A helical pinion sits on a reducer's shaft and runs along a rack. This small piece keeps it from sliding off.

- Pinion: its free end has a recess 32 mm across and 7 mm deep. A 22 mm bore with a keyway, 6 mm wide and 2.8 mm deep, continues from the recess's floor.
- Shaft: 22 mm, with an M8 thread in its end. The end lies 1 mm below the recess's floor.
- The piece must press on the pinion, not on the shaft.
- Thrust along the shaft: up to 2.5 kN, in either direction.
- Nothing may stand out of the recess; a machined seat passes 2 mm beyond it.
- Greasy surroundings, frequent reversals.
- 240 a year, four in each machine.

With 7 mm of depth there is no room for a washer and a screw head on top of it, so the head has to sink in. A disc 6 mm thick takes a countersunk M8: the cone is 4.5 mm deep and leaves 1.5 mm of plain hole under it. Disc and screw end 1 mm inside the recess.

The disc is 30 mm across, which leaves 1 mm all round in the recess. It bears on the ring between 22 and 30 mm, 310 mm² without the keyway, so the thrust adds only 2,500 / 310 = 8.1 MPa. The 1 mm gap to the shaft's end makes sure that the screw clamps the pinion.

I turn it from C45 bar, countersink it and part it off, then face the seat in a second chucking so that it presses evenly. The outer edge on the screw's side is chamfered 0.5 mm.

The part in CadQuery (millimetres):

```python
"""End washer."""

import cadquery as cq

WASHER_D, WASHER_T = 30, 6
CLEAR = {4: 4.5, 5: 5.5, 6: 6.6, 8: 9, 10: 11, 12: 13.5, 16: 17.5}
BREAK = 0.5


def countersunk(wp, d):
    """ISO 10642 seats: 2.24 d at 90 degrees."""
    return wp.cskHole(CLEAR[d], 2.24 * d, 90)


washer = (
    cq.Workplane("XY")
    .circle(WASHER_D / 2)
    .extrude(WASHER_T)
    .faces(">Z")
    .edges()
    .chamfer(BREAK)
)

result = countersunk(washer.faces(">Z").workplane(origin=(0, 0, WASHER_T)), 8)
```
